A small magnet, fed with 220 V, 50 Hz for about 40 ms, trips a circuit breaker by pulling a steel plunger down. It needs a fixed pole inside its coil. Heights count from the steel frame's floor, on which the pole stands.

- The plunger is 12 mm in diameter. Its face rests at 21 mm and must be stopped after 13 mm.
- Its 4 mm rod goes down through the pole and the floor.
- A return spring, 6.5 mm outside, surrounds the rod and stands on the floor.
- The bobbin's bore is 12.4 mm, and 14.2 mm over its lowest 0.8 mm. The winding lies between 2 and 29.5 mm.
- The plunger must start against the trip lever with 19 N at 70 % voltage.
- The pole must not be lifted out by the returning plunger.
- One a breaker, 4,000 a year.

The stop height follows from the plunger: 21 - 13 = 8 mm. At this height the air gap runs from 8 to 21 mm, close to the middle of the winding, where the coil drives the most flux across it. With no pole the plunger would have to pull toward the floor, over a gap 8 mm longer.

The pole is a plain turned piece, so free-cutting steel suits; it is soft enough magnetically for a short pulse. Zinc plating protects it.

- The body is 12.3 mm, an easy fit in the bobbin, and is a little wider than the plunger's face.
- A 7 mm bore lets the spring and rod through and leaves a wall of 2.65 mm for the flux.
- A flange 14 mm across and 0.8 mm thick fills the bobbin's recess. The bobbin traps it on the floor, so residual magnetism can't draw the pole up with the plunger.

The part in CadQuery (millimetres):

```python
"""Shunt pole. It stands on the frame, trapped by its flange, and brings the air gap up into the coil: 19 N at full gap and 70 % of the voltage, against 9 to 16 N at the latch"""

import cadquery as cq

RELEASE_POLE_L = 8
RELEASE_POLE_FLANGE = (14, 0.8)
RELEASE_POLE_BORE = 7
RELEASE_CORE_D = 12

lead_in = 0.3

pole = (
    cq.Workplane("XY")
    .circle(RELEASE_POLE_FLANGE[0] / 2)
    .extrude(RELEASE_POLE_FLANGE[1])
    .faces(">Z")
    .workplane()
    .circle((RELEASE_CORE_D + 0.3) / 2)
    .extrude(RELEASE_POLE_L - RELEASE_POLE_FLANGE[1])
    .faces("<Z or >Z")
    .edges()
    .chamfer(lead_in)
    .faces(">Z")
    .workplane()
    .hole(RELEASE_POLE_BORE)
)

result = pole
```
